Background: a servo motor's stator is clamped between two end brackets. This one closes the rear, where the power leads come out. Datum: stator face z = 0, z rearward, y up from the shaft axis.

Requirements:
- Stator: octagon 130 mm across flats, 128 across diagonals. Four M5 tie screws end 11.5 mm past the face, radius 63.5, at 22.5° + 90°k. Two 3 mm spring pins, radius 61.6, at 8° and 188°, 8 mm deep.
- Rear bearing's holder: seats at z = 37, 112 mm across, with a 76 mm spigot 8 mm long and an O-ring. Four M4 screws, radius 50.5, at 67.5° + 90°k, reach in 8 mm.
- A 72.6 mm rotor passes through from behind.
- Power receptacle: seat at y = 76, centred on z = 18.5; opening 27 mm, four M3 on a 27 mm square.
- Inside, an M4 earth screw with a bare contact.
- Windings and wiring fill radius 38 to 57 up to z = 17, and radius 38 to 40 up to z = 27.
- IP65, oil, about 100 °C. 20,000 a year.

The bracket is a thin box with openings on three sides, so I die-cast it in A380, with a slide in the die for the receptacle's opening. Side walls are 4 mm and the back wall 3.7. The 76 mm bore stands in a ring 9 mm long, enough for the spigot and its O-ring, and it lets the 72.6 mm rotor through.

The tie screws pull on threads in aluminium, so these are 13 mm deep and the screws fill 11.5 of them. Their bosses are cored from both ends to keep the metal thin. The M4 bosses run out into the side wall, which stiffens them and leaves the middle free for leads. The earth screw has its own boss, milled bare at z = 23.5, clear behind the windings.

Stack face, pin holes and bore are finished in one set-up, because they carry the rear bearing's alignment. Black paint covers the outside only.

The part in FreeCAD (millimetres):

```python
"""Rear bracket."""

import FreeCAD as App
import Part
from FreeCAD import Vector
from math import cos, radians, sin, sqrt, tan

FLANGE = 130
TIE_R = 63.5
TIE_ANGLE = 22.5
TIE_D = 5
REAR_L = 37
DIAGONAL = 128  # across the relieved corners
WALL, SIDE_WALL, WALL_DRAFT, CORNER_BOSS_D, PIN_BOSS_D = 4.5, 4, 1.5, 11, 7
BEAD_W, BEAD_H = 1.2, 1  # rebate for the sealant at each end of the stack
PIN_D = 3
PIN_R = 61.6
PIN_ANGLE = 8
PIN_HOLE_L = 8.5
PIN_MOUTH = 3.6
STOCK, DRAFT, CORE_DRAFT = 0.8, 1, 2  # die castings: machining stock, outer and inner draft
BOSS_D = 9  # round M4 screws
SPIGOT_D = 76
SPIGOT_L = 8
COVER_R = 50.5
HOLDER_SCREW_ANGLE = 67.5
HOLDER_TAP_L, TIE_TAP_L = 9.5, 13
EARTH_R = 50
EARTH_ANGLE = 225
EARTH_Z = 23.5
EARTH_SEAT_D = 10
EARTH_TAP_L = 8.5
PAD_W, PAD_Y, PAD_HOLE, PAD_TAP_L = 38, 76, 27, 7
POWER_Z = REAR_L / 2
POWER_SCREWS = 27
PITCH = {2: 0.4, 2.5: 0.45, 3: 0.5, 4: 0.7, 5: 0.8}
FROM_ABOVE = App.Rotation()
FROM_BELOW = App.Rotation(Vector(1, 0, 0), 180)
FROM_PAD = App.Rotation(Vector(1, 0, 0), -90)


def polar(r, angle):
    return r * cos(radians(angle)), r * sin(radians(angle))


def circle_of(r, count, first, z):
    return [Vector(*polar(r, first + 360 * k / count), z) for k in range(count)]


def pad_screws(y):
    half = POWER_SCREWS / 2
    return [Vector(x, y, POWER_Z + z) for x in (-half, half) for z in (-half, half)]


def placed(tool, points, turn=FROM_ABOVE):
    """A copy of the tool at each point."""
    return [tool.transformed(App.Placement(point, turn).toMatrix()) for point in points]


def turned_by(corners, angle):
    c, s = polar(1, angle)
    return [(x * c - y * s, x * s + y * c, *rest) for x, y, *rest in corners]


def lean(height, angle=DRAFT):
    return height * tan(radians(angle))


def outline(corners, z):
    """A closed wire through corners (x, y)."""
    points = [Vector(x, y, z) for x, y in corners]
    return Part.makePolygon([*points, points[0]])


def section(corners):
    """Half a section (r, z), to revolve about z."""
    points = [Vector(r, 0, z) for r, z in corners]
    return Part.Face(Part.makePolygon([*points, points[0]]))


def octagon(across, diagonal):
    half = across / 2
    flat = diagonal / sqrt(2) - half
    return [p for k in range(4) for p in turned_by([(half, -flat), (half, flat)], 90 * k)]


def slot(start, end, r, z):
    """A slot along x, between the centres of its ends."""
    a, b, c, d = Vector(start, -r, z), Vector(end, -r, z), Vector(end, r, z), Vector(start, r, z)
    return Part.Wire([
        Part.LineSegment(a, b).toShape(),
        Part.Arc(b, Vector(end + r, 0, z), c).toShape(),
        Part.LineSegment(c, d).toShape(),
        Part.Arc(d, Vector(start - r, 0, z), a).toShape(),
    ])


def drilled(d, depth):
    """A blind hole down from z = 0, with the drill's point."""
    profile = section([(0, 0), (d / 2, 0), (d / 2, -depth), (0, -depth - lean(d / 2, 31))])
    return profile.revolve(Vector(0, 0, 0), Vector(0, 0, 1), 360)


def cored(d, depth, draft=CORE_DRAFT):
    """What a tapered pin of the die leaves, down from z = 0."""
    return Part.makeCone(d / 2 - lean(depth, draft), d / 2, depth, Vector(0, 0, -depth))


def tap_drill(d, depth):
    """Diameter and depth of the hole under a blind thread."""
    return d - PITCH[d], depth + 2 * PITCH[d]


def tapped(d, depth):
    thread = Part.makeCylinder(d / 2, depth, Vector(0, 0, -depth))
    return drilled(*tap_drill(d, depth)).fuse(thread).removeSplitter()


def pin_hole():
    """Reamed for a spring pin, with a lead-in."""
    mouth = Part.makeCone(0, PIN_MOUTH / 2, PIN_MOUTH / 2, Vector(0, 0, -PIN_MOUTH / 2))
    return drilled(PIN_D, PIN_HOLE_L).fuse(mouth).removeSplitter()


def bracket_room(z, wider=0, radius=3):
    """The inside of a bracket at the stack: the octagon, less a boss at each tie screw and pin."""
    # the rounded corners have their centres on a smaller octagon
    side = FLANGE / 2 - SIDE_WALL + wider - radius
    diagonal = DIAGONAL / 2 - SIDE_WALL + wider - radius

    def beside(wall, boss, way):
        """The rounding between a boss and a wall that faces along x."""
        x, y, r = boss
        return wall, y + way * sqrt((radius - r) ** 2 - (wall - x) ** 2), radius

    # arcs (x, y, radius), anticlockwise; the radius of a boss is negative
    pin = (*polar(PIN_R, PIN_ANGLE), wider - PIN_BOSS_D / 2)
    tie = (*polar(TIE_R, TIE_ANGLE), wider - CORNER_BOSS_D / 2)
    tie_turned = turned_by([tie], -45)[0]
    arcs = []
    for k in range(4):
        quarter = [(side, side - diagonal * sqrt(2), radius)]
        if k % 2 == 0:
            quarter += [beside(side, pin, -1), pin, beside(side, pin, 1)]
        quarter += [beside(side, tie, -1), tie]
        quarter += turned_by([beside(diagonal, tie_turned, 1)], 45)
        arcs += turned_by(quarter, 90 * k)

    # where each arc ends and the next one starts
    joints = []
    for (x1, y1, r1), (x2, y2, r2) in zip(arcs, [*arcs[1:], arcs[0]]):
        a, b = Vector(x1, y1, z), Vector(x2, y2, z)
        along = (b - a).normalize()
        if r1 * r2 < 0:
            touch = a + along * abs(r1)
            joints.append((touch, touch, False))
        else:
            out = Vector(along.y, -along.x, 0)
            joints.append((a + out * r1, b + out * r2, True))

    edges = []
    for k, (x, y, r) in enumerate(arcs):
        centre = Vector(x, y, z)
        start = joints[k - 1][1]
        end, following, straight = joints[k]
        middle = centre + (start + end - centre * 2).normalize() * abs(r)
        edges.append(Part.Arc(start, middle, end).toShape())
        if straight:
            edges.append(Part.LineSegment(end, following).toShape())
    return Part.Wire(edges)


SPIGOT_BORE_CONTOUR = [(SPIGOT_D / 2 + lean(1.5, 30), REAR_L), (SPIGOT_D / 2, REAR_L - 1.5), (SPIGOT_D / 2, REAR_L - SPIGOT_L - 1)]
PAD_TOP, PAD_CORE_Y = PAD_Y + STOCK + lean(REAR_L) / 2, 57  # as cast, and how far down its opening is cored


def pad_cores():
    """What the die's slide forms: the opening under the power receptacle, and a lead for each screw."""
    opening = cored(PAD_HOLE + 2 * lean(2, CORE_DRAFT), PAD_Y - PAD_CORE_Y + 2)
    lead = cored(tap_drill(3, 0)[0] + 2 * lean(2, CORE_DRAFT), PAD_TAP_L + 1.6)
    return placed(opening, [Vector(0, PAD_Y + 2, POWER_Z)], FROM_PAD) + placed(lead, pad_screws(PAD_Y + 2), FROM_PAD)


def casting_room():
    """The inside of the casting."""
    wall, hub = REAR_L + STOCK - WALL, REAR_L - SPIGOT_L - 1
    seat = SPIGOT_D / 2 - STOCK
    inset = lean(wall + STOCK, WALL_DRAFT)
    room = Part.makeLoft([bracket_room(-STOCK), bracket_room(wall, -inset, 3 - inset)], True, True)
    room = room.cut(Part.makeCone(seat + WALL, seat + WALL + 0.4, wall - hub, Vector(0, 0, hub)))
    room = room.makeFillet(1.5, [e for e in room.Edges if e.CenterOfMass.z > wall - 0.01])

    height = REAR_L - EARTH_Z + STOCK
    for r, angle in [(EARTH_R, EARTH_ANGLE), *[(COVER_R, HOLDER_SCREW_ANGLE + 90 * k) for k in range(4)]]:
        # each boss runs out into the wall
        boss = Part.makeLoft([
            slot(r, r + 2 * BOSS_D, BOSS_D / 2 - lean(height, CORE_DRAFT), REAR_L - height),
            slot(r, r + 2 * BOSS_D, BOSS_D / 2, REAR_L),
        ], True, True).rotated(Vector(0, 0, 0), Vector(0, 0, 1), angle)
        shells = [room.Shells[0], boss.Shells[0]]
        room = room.cut(boss)
        # round the boss where it meets the room's own faces
        roots = []
        for e in room.Edges:
            middle = Part.Vertex(e.valueAt((e.FirstParameter + e.LastParameter) / 2))
            if all(shell.distToShape(middle)[0] < 1e-3 for shell in shells):
                roots.append(e)
        room = room.makeFillet(0.8, roots)

    bead = Part.Face(bracket_room(-STOCK, BEAD_W)).extrude(Vector(0, 0, STOCK + BEAD_H))
    return room.fuse(bead).removeSplitter()


def rear_bracket_casting():
    top, hub = REAR_L + STOCK, REAR_L - SPIGOT_L - 1
    seat, pad, root = SPIGOT_D / 2 - STOCK, PAD_TOP, FLANGE / 2 - SIDE_WALL
    inset = lean(top + STOCK)
    casting = Part.makeLoft([
        outline(octagon(FLANGE, DIAGONAL), -STOCK),
        outline(octagon(FLANGE - 2 * inset, DIAGONAL - 2 * inset), top),
    ], True, True)
    half = PAD_W / 2 + lean(REAR_L)
    pad_block = Part.makeLoft([
        outline([(-half, root), (half, root), (half, pad), (-half, pad)], -STOCK),
        outline([(inset - half, root + inset), (half - inset, root + inset), (half - inset, pad - inset), (inset - half, pad - inset)], top),
    ], True, True)
    casting = casting.fuse(pad_block).removeSplitter()
    corners = []
    for e in casting.Edges:
        c = e.CenterOfMass
        if e.Length > REAR_L and abs(c.z - REAR_L / 2) < 1 and abs(c.x) < PAD_W / 2 + 1 and root < c.y < FLANGE / 2:
            corners.append(e)
    casting = casting.makeFillet(2, corners)
    casting = casting.cut(casting_room())
    casting = casting.cut(Part.makeCone(seat + 0.3, seat - 0.3, top - hub, Vector(0, 0, hub)))
    casting = casting.cut(pad_cores())

    # the bosses are cored from both ends
    cores = placed(cored(TIE_D + 0.5, top - TIE_TAP_L - 5), circle_of(TIE_R, 4, TIE_ANGLE, top))
    cores += placed(cored(TIE_D - 1, TIE_TAP_L - 1), circle_of(TIE_R, 4, TIE_ANGLE, -STOCK), FROM_BELOW)
    cores += placed(cored(tap_drill(4, 0)[0] - 0.2, HOLDER_TAP_L - 0.5), circle_of(COVER_R, 4, HOLDER_SCREW_ANGLE, top))
    cores += placed(cored(tap_drill(4, 0)[0] - 0.2, EARTH_TAP_L), circle_of(EARTH_R, 1, EARTH_ANGLE, EARTH_Z - STOCK), FROM_BELOW)
    return casting.cut(cores)


# machined at both ends and on the pad
bracket = rear_bracket_casting().common(
    Part.makeBox(2 * FLANGE, FLANGE + PAD_Y, REAR_L, Vector(-FLANGE, -FLANGE, 0)))
bore = section([(0, REAR_L), *SPIGOT_BORE_CONTOUR, (0, SPIGOT_BORE_CONTOUR[-1][1])])
bracket = bracket.cut(bore.revolve(Vector(0, 0, 0), Vector(0, 0, 1), 360))
bracket = bracket.cut(placed(tapped(TIE_D, TIE_TAP_L), circle_of(TIE_R, 4, TIE_ANGLE, 0), FROM_BELOW))
bracket = bracket.cut(placed(pin_hole(), circle_of(PIN_R, 2, PIN_ANGLE, 0), FROM_BELOW))
earth = circle_of(EARTH_R, 1, EARTH_ANGLE, EARTH_Z)
earth_seat = Part.makeCylinder(EARTH_SEAT_D / 2, 2 * STOCK, Vector(0, 0, -2 * STOCK))
bracket = bracket.cut(placed(earth_seat, earth))  # bare seat for the earth terminal
bracket = bracket.cut(placed(tapped(4, EARTH_TAP_L), earth, FROM_BELOW))
bracket = bracket.cut(placed(tapped(4, HOLDER_TAP_L), circle_of(COVER_R, 4, HOLDER_SCREW_ANGLE, REAR_L)))
bracket = bracket.cut(placed(tapped(3, PAD_TAP_L), pad_screws(PAD_Y), FROM_PAD))

result = bracket
Part.show(result)
```
